If a sealed battery cell is abused, gas builds up inside. This part closes the opening in the lid until then, and lets the gas out once.

Datum: the lid's underside, with up as positive.

- Opening in the 2 mm aluminium lid: a racetrack, 28.5 × 17.5 mm.
- Seat round it, open from below: 32.56 × 21.56 mm, 0.5 mm deep.
- Nothing may stand below the datum, where a plastic guard lies, or above 2 mm, where a film covers the opening.
- It must open at 0.6 to 1.0 MPa from below and free at least 150 mm².
- No loose piece may fly off.
- It must be gas-tight for ten years, with electrolyte vapour below it.
- 3,000,000 a year.

A narrow pressure band calls for a soft, even metal and a controlled thickness at one line. The disc is aluminium 1050, blanked, stepped and scored in one closed die, then annealed.

Sheet of 0.36 mm gives a rim that can be welded in the seat, with 0.03 mm of play a side. The score is 0.24 mm deep and leaves 0.12 mm. That should tear near 0.8 MPa, to be proved by burst tests.

The score follows a racetrack 2.5 mm inside the lid's opening, so the flap clears the edge. It encloses about 245 mm². On one long side it stops for 8 mm; this hinge holds the flap.

The middle is raised 0.4 mm on a sloped step, and its top lies 0.9 mm above the datum, well under the film. Two arcs, 0.1 mm deep, cross the flap.

The part in CadQuery (millimetres):

```python
"""Burst disc. Z = 0 is the rim's underside, 0.14 mm above the lid's underside."""

import cadquery as cq

VENT_L, VENT_W = 28.5, 17.5
DISC_LEDGE, DISC_STEP, SCORE_INSET, SCORE_W = 1.3, 0.4, 2.5, 0.5
CREASE_END, CREASE_Y, CREASE_DEPTH = (8, 4.5), 0.5, 0.1  # two shallow arcs across the flap
DISC_T = 0.36
DISC_LAP = 2
SCORE_LEFT, HINGE_L = 0.12, 8  # annealed, it bursts at about 0.8 MPa


def vent_plan(margin):
    return cq.Workplane("XY").slot2D(VENT_L + 2 * margin, VENT_W + 2 * margin)


def membrane():
    """The step that raises the burst disc's middle above its rim."""
    return vent_plan(-DISC_LEDGE).extrude(DISC_STEP, taper=45)


def score():
    """A racetrack groove, broken on one side by the hinge, and the creases within it."""
    face = cq.Plane((0, 0, DISC_STEP + DISC_T), (1, 0, 0), (0, 0, -1))
    x, y = CREASE_END
    middle_w = VENT_W - 2 * SCORE_INSET
    racetrack = (
        cq.Sketch()
        .slot(VENT_L - VENT_W, middle_w + SCORE_W)
        .slot(VENT_L - VENT_W, middle_w - SCORE_W, mode="s")
        .push([(0, VENT_W / 2)])
        .rect(HINGE_L, VENT_W, mode="s")
        .reset()
    )
    groove = cq.Workplane(face).placeSketch(racetrack).extrude(DISC_T - SCORE_LEFT, taper=30)
    for side in (-1, 1):
        crease = (
            cq.Workplane(face)
            .moveTo(-x, side * y)
            .threePointArc((0, side * CREASE_Y), (x, side * y))
            .offset2D(SCORE_W / 2)
            .extrude(CREASE_DEPTH)
        )
        groove = groove.union(crease)
    return groove


result = (
    vent_plan(DISC_LAP)
    .extrude(DISC_T)
    .union(membrane().translate((0, 0, DISC_T)))
    .cut(membrane())
    .cut(score())
)
```
